This yoke links a universal joint to the tube of a van's propeller shaft. All positions run from the joint's centre.

- Two bearing cups, 26.025 mm in diameter, lie on one cross-axis, with their outer ends at 36 mm either side. Retaining rings 30 mm across seat against the yoke at 24.5 mm.
- The joint's cross is 64 mm over its tips. Its arms are 22 mm thick out to 16 mm from the centre, and 16 mm thick from there to the tips. It goes in whole, before the cups.
- The mating yoke has 40 mm bosses, 77 mm over their faces, and leans up to 20 degrees.
- The S355 tube starts at 68 mm along the shaft: 42 mm outside, bored 36 mm for 18 mm. The union is permanent.

Each cup pushes sideways with 12.1 kN, in opposite directions; rarely, twice that. The shaft is balanced by removing metal here. Our furnaces can't take the joined shaft. Expect water and salt. We need 20,000 a year.

Strength is needed at the ears and weldability at the neck. Forged C45, tempered to 25 to 30 HRC before cutting, gives both, provided the neck is preheated for welding.

The ears are bored to 26 mm, which holds the cups 0.025 mm tight. Their inner faces are milled at 24.5 mm for the rings, and their 40 mm bosses are faced at 38.5, so the ears are 14 mm thick. Only 49 mm lies between them, so a 3 mm notch in each tip lets the 64 mm cross tilt in. It starts 15.5 mm from the bore's axis, outside the ring's seat.

The throat is 33.5 mm from the centre. At 20 degrees the other yoke's bosses reach about 32.

A 36.05 mm spigot, 16 mm long, presses into the tube and backs the weld. It is hollowed to 24 mm, but the neck stays solid out to 59 mm, for balance drilling. The forging has 5 degrees of draft.

CAD program (FreeCAD, mm):

```python
"""Long tube yoke."""

import math
import FreeCAD as App
import Part
from FreeCAD import Vector

SOCKET_D = 36
SPIGOT_D, SPIGOT_L, SPIGOT_LEAD = SOCKET_D + 0.05, 16, 2
HOLLOW_D, HOLLOW_L = 24, 20
DRAFT, CORNER_R, RIM_R, RIDGE_R = 5, 2, 1.5, 10
FORGED_IN, FORGED_OUT = 22, 43  # inside and outside of an ear before it is machined
BOSS_D, BOSS_CHAMFER, CHAMFER_RUN_OUT = 40, 1.2, 0.3
EAR_IN, EAR_OUT, EAR_BORE, BORE_CHAMFER = 24.5, 38.5, 26, 1
SEAT_END, SEAT_R, SEAT_CHAMFER = 17.5, 2, 0.3  # the inner faces are milled so far, for the snap rings, and are not painted
NOTCH_R, NOTCH_FLAT, NOTCH_DEPTH, NOTCH_END = 10, 2, 3, -15.5  # in the tip of an ear, outside the ring's seat; lets the cross tilt in
TUBE_FORK = dict(crown=[(0, 60, 35), (16, 56, 35), (30, 41, 32.5), (39, 33.5, 29.5), (44, 30, 27.5)],
                 flank=[(-1, 19), (14, 20.5), (28, 23), (45, 28)], throat=33.5, bend=20)
PAD, PAD_W = [(17, 26), (17, 36), (34, 35), (42, 25)], 14  # a rib on each shoulder of a tube yoke
NECK_START, NECK_D, COLLAR_D = 43, 52, 56
LONG_WAIST = [(NECK_START, 53), (43.5, NECK_D), (55, NECK_D)]
NECK_GROOVE = [(55, 51), (57, 51), (57, 54), (58, COLLAR_D)]
COLLAR_GROOVE = [(63, 55), (63, 53), (65, 53), (65, 54), (65.5, 55)]
LONG_NECK = [*LONG_WAIST, *NECK_GROOVE, (62.5, COLLAR_D), *COLLAR_GROOVE, (67, 55), (68, 53)]


def drill_point(d, angle=140):
    return d / 2 / math.tan(math.radians(angle / 2))


def polygon_face(points):
    return Part.Face(Part.makePolygon(points + points[:1]))


def spline(points):
    curve = Part.BSplineCurve()
    curve.interpolate(points)
    return curve.toShape()


def turned(profile, axis="X"):
    """A round body from points (place along the axis, diameter)."""
    points = [Vector(x, 0, d / 2) if axis == "X" else Vector(d / 2, 0, x) for x, d in profile]
    direction = Vector(1, 0, 0) if axis == "X" else Vector(0, 0, 1)
    return polygon_face(points).revolve(Vector(0, 0, 0), direction, 360)


def make_fork(crown, flank, throat, bend):
    """Two ears with their bosses, as forged between dies that part at Y = 0."""
    reach = 35
    draft = math.radians(DRAFT)
    flare = reach * math.tan(draft)

    sections = [
        Part.Wire([Part.Ellipse(Vector(x, across, 0), Vector(x, 0, along), Vector(x, 0, 0)).toShape()])
        for x, across, along in crown
    ]
    one_flank = [Vector(x, y, 0) for x, y in flank]
    other_flank = [Vector(x, -y, 0) for x, y in reversed(flank)]
    outline = Part.Face(Part.Wire([
        spline(one_flank),
        Part.LineSegment(one_flank[-1], other_flank[0]).toShape(),
        spline(other_flank),
        Part.LineSegment(other_flank[-1], one_flank[0]).toShape(),
    ]))
    flanks = outline.extrude(Vector(0, 0, FORGED_OUT)).fuse(outline.extrude(Vector(0, 0, -FORGED_OUT)))

    def around_boss(edge):
        """Where the side of a boss runs into the crown and the flanks."""
        return all(
            abs(math.hypot(p.x, p.y) - BOSS_D / 2) < 0.01 and abs(p.z) < FORGED_OUT - 1
            for p in [v.Point for v in edge.Vertexes]
        )

    def on_rim(edge):
        """Where the gap opens to the outside of the fork."""
        return all(
            (p.x < 0 or abs(p.y) > RIDGE_R) and p.x < throat + flare and abs(p.z) < FORGED_IN + flare
            for p in [v.Point for v in edge.Vertexes]
        )

    def gap_section(width):
        """Half of the gap, from its middle at X = 0 to the rounded ridge at X = width."""
        y = RIDGE_R * math.sin(draft)
        x = width + y * math.tan(draft)
        top = width + RIDGE_R * (1 / math.cos(draft) - 1)
        sides = Part.makePolygon([
            Vector(x, y, 0), Vector(width + flare, reach, 0), Vector(0, reach, 0),
            Vector(0, -reach, 0), Vector(width + flare, -reach, 0), Vector(x, -y, 0),
        ])
        ridge = Part.Arc(Vector(x, -y, 0), Vector(top, 0, 0), Vector(x, y, 0)).toShape()
        return Part.Face(Part.Wire(sides.Edges + [ridge]))

    fork = Part.makeLoft(sections, True, False, False, 8).common(flanks)
    corners = [e for e in fork.Edges if e.BoundBox.XLength > throat / 2 and abs(e.CenterOfMass.z) > 1]
    fork = fork.makeFillet(CORNER_R, corners)
    fork = fork.fuse(Part.makeCylinder(BOSS_D / 2, 2 * FORGED_OUT, Vector(0, 0, -FORGED_OUT)))
    fork = fork.makeFillet(CORNER_R, [e for e in fork.Edges if around_boss(e)])

    # the bends of the gap turn about these places
    bend_x, bend_z = throat - bend, FORGED_IN - bend
    gap = gap_section(bend).translated(Vector(bend_x, 0, -bend_z)).extrude(Vector(0, 0, 2 * bend_z))
    pieces = []
    for side in (1, -1):
        center, axis = Vector(bend_x, 0, side * bend_z), Vector(0, -side, 0)
        pieces.append(gap_section(bend).translated(center).revolve(center, axis, 90))
        ear_side = gap_section(FORGED_IN).rotated(Vector(0, 0, 0), axis, 90).translated(Vector(bend_x, 0, 0))
        pieces.append(ear_side.extrude(Vector(-3 * throat, 0, 0)))
    gap = gap.multiFuse(pieces)

    fork = fork.cut(gap)
    return fork.makeFillet(RIM_R, [e for e in fork.Edges if on_rim(e)])


def make_half_pad():
    """The pad on one side of Y = 0, bounded by a drafted wedge along each side of its outline."""
    reach = 50
    inset = PAD_W / 2 * math.tan(math.radians(2 * DRAFT))
    out = Vector(0, PAD_W / 2, 0)
    corners = [Vector(x, 0, z) for x, z in PAD]
    wedges = []
    for a, b in zip(corners, corners[1:] + corners[:1]):
        along = (b - a).normalize()
        inward = along.cross(Vector(0, -1, 0))
        start = a - along * reach
        section = polygon_face([start, start + inward * inset + out, start + inward * reach + out, start + inward * reach])
        wedges.append(section.extrude(along * (2 * reach)))
    half = wedges[0]
    for wedge in wedges[1:]:
        half = half.common(wedge)
    return half.makeFillet(RIM_R, [
        e for e in half.Edges if abs(e.CenterOfMass.y) > 1 and e.CenterOfMass.z > PAD[0][1] + 2
    ])


def make_tube_fork():
    half = make_half_pad()
    pad = half.fuse(half.mirror(Vector(0, 0, 0), Vector(0, 1, 0)))
    return make_fork(**TUBE_FORK).fuse(pad).fuse(pad.rotated(Vector(0, 0, 0), Vector(1, 0, 0), 180))


def make_ear_cuts():
    """What the mill takes from a fork: the inner faces, their notches, the faces of the bosses and the bores."""
    seat = Part.makeBox(BOSS_D + 5, 2 * BOSS_D, 2 * EAR_IN, Vector(SEAT_END - (BOSS_D + 5), -BOSS_D, -EAR_IN))
    seat = seat.makeFillet(SEAT_R, [e for e in seat.Edges if e.BoundBox.YLength > 1])

    notch_w, notch_z = NOTCH_FLAT + 2 * NOTCH_R, EAR_IN + NOTCH_DEPTH
    notch = Part.makeBox(BOSS_D / 2, notch_w, 2 * notch_z, Vector(NOTCH_END - BOSS_D / 2, -notch_w / 2, -notch_z))
    notch = notch.makeFillet(NOTCH_R, [e for e in notch.Edges if e.BoundBox.XLength > 1])
    notch = notch.makeFillet(SEAT_R, [e for e in notch.Edges if e.CenterOfMass.x > NOTCH_END - 0.01])

    past = CHAMFER_RUN_OUT
    face = [(0, 0), (0, EAR_BORE), (EAR_IN - past, EAR_BORE + 2 * (SEAT_CHAMFER + past)), (EAR_IN + SEAT_CHAMFER, EAR_BORE),
            (EAR_OUT - BORE_CHAMFER, EAR_BORE), (EAR_OUT, EAR_BORE + 2 * BORE_CHAMFER),
            (EAR_OUT, BOSS_D - 2 * BOSS_CHAMFER), (EAR_OUT - BOSS_CHAMFER - past, BOSS_D + 2 * past),
            (FORGED_OUT + 1, BOSS_D + 2 * past), (FORGED_OUT + 1, 0)]
    ear = turned(face, "Z")
    return seat.multiFuse([notch, ear, ear.rotated(Vector(0, 0, 0), Vector(1, 0, 0), 180)])


def spigot(neck):
    """The tube sits on this, against the end of the neck."""
    start = neck[-1][0]
    end = start + SPIGOT_L
    return [(start, SPIGOT_D), (end - SPIGOT_LEAD, SPIGOT_D), (end, SPIGOT_D - SPIGOT_LEAD)]


neck = LONG_NECK

end = spigot(neck)[-1][0]
hollow = [(end, HOLLOW_D), (end - HOLLOW_L, HOLLOW_D), (end - HOLLOW_L - drill_point(HOLLOW_D), 0)]
beyond_fork = Part.makeBox(10, 2 * COLLAR_D, 2 * COLLAR_D, Vector(NECK_START, -COLLAR_D, -COLLAR_D))
yoke = make_tube_fork().cut(beyond_fork)
yoke = yoke.fuse(turned([(NECK_START, 0), *neck, *spigot(neck), *hollow]))
yoke = yoke.cut(make_ear_cuts())

result = yoke
Part.show(result)
```
